- Keeps two 250 V AC contact blades apart from the iron armature below them in a relay.
- Datum: the armature's hinge edge and its top face.
- Armature: 15.2 mm wide, ending 13.3 mm in front of the edge.
- Blades: centred 6.6 mm either side of the middle, 3 mm wide, undersides 1.07 mm up. From 2.9 mm in front of the edge they climb backward at 40°.
- Yoke ears: bare iron, 0 to 1.4 mm in front of the edge, 6.1 to 8.2 mm either side of the middle, 0.4 mm up.
- Blade carrier: 4.3 mm long, its back 3.35 mm in front of the edge. It clamps this piece with a space of 0.2 mm. A key 3.0 x 6.8 mm, centred 5.5 mm in front, passes through.
- The cover's walls are 9.2 mm either side.
- It moves with the armature. Quantity: 500,000 a year.

The clamping space is 0.2 mm, so the piece is 0.2 mm PET film, blanked with a hardened punch and die. It needs no fastener: the carrier holds it down, and one window of 3.2 x 7.0 mm round the key locates it with 0.1 mm to spare on each side. A steel-rule die, true to about ±0.25 mm, could leave that window too small for the key.

In front and at the sides it is larger than the iron, so that there the shortest way from blade to armature goes round an edge. At 17.4 mm wide it overhangs the armature by 1.1 mm each side, and it runs 1.0 mm past the nose. It still clears the cover's walls by 0.5 mm.

Behind the carrier lie the yoke's ears, which stand above the armature. The film is therefore creased hot, 3.1 mm in front of the hinge, into a lip 3.5 mm long that rises at 24°. The lip passes over the ears and under the steeper blade tails.

The model, in OpenSCAD:

```openscad
/*
Insulating film.

The origin is the hinge edge, on the armature's underside; the armature's top face is at y = ARM_T. Front is -x.
*/

$fn = 96;

ARM_T = 1.1;
RIVET_X = -5.5;
KEY_L = 3.0;
KEY_W = 6.8;
FILM_T = 0.2;
FILM_W = 17.4;
FILM_FRONT = -14.3;
FILM_FOLD = -3.1;
FILM_LIP = 3.5;
FILM_ANGLE = 24;
FILM_R = 1.0;

middle = ARM_T + FILM_T / 2;
lip = [FILM_FOLD + FILM_LIP * cos(FILM_ANGLE), middle + FILM_LIP * sin(FILM_ANGLE)];

// Half the thickness, square to the lip
dx = FILM_T / 2 * sin(FILM_ANGLE);
dy = FILM_T / 2 * cos(FILM_ANGLE);

// Common centre of the fold's inner and outer radii
fold = [
    FILM_FOLD - (FILM_R + FILM_T / 2) * tan(FILM_ANGLE / 2),
    ARM_T + FILM_T + FILM_R
];
fold_steps = 8;

function fold_point(r, a) = fold + r * [sin(a), -cos(a)];

module film() {
    linear_extrude(FILM_W, center = true)
        polygon(concat(
            [[FILM_FRONT, ARM_T]],
            [for (i = [0 : fold_steps]) fold_point(FILM_R + FILM_T, FILM_ANGLE * i / fold_steps)],
            [
                [lip[0] + dx, lip[1] - dy],
                [lip[0] - dx, lip[1] + dy]
            ],
            [for (i = [fold_steps : -1 : 0]) fold_point(FILM_R, FILM_ANGLE * i / fold_steps)],
            [[FILM_FRONT, ARM_T + FILM_T]]
        ));
}

module window() {
    translate([RIVET_X, middle, 0])
        cube([KEY_L + 0.2, 1, KEY_W + 0.2], center = true);
}

difference() {
    film();
    window();
}
```
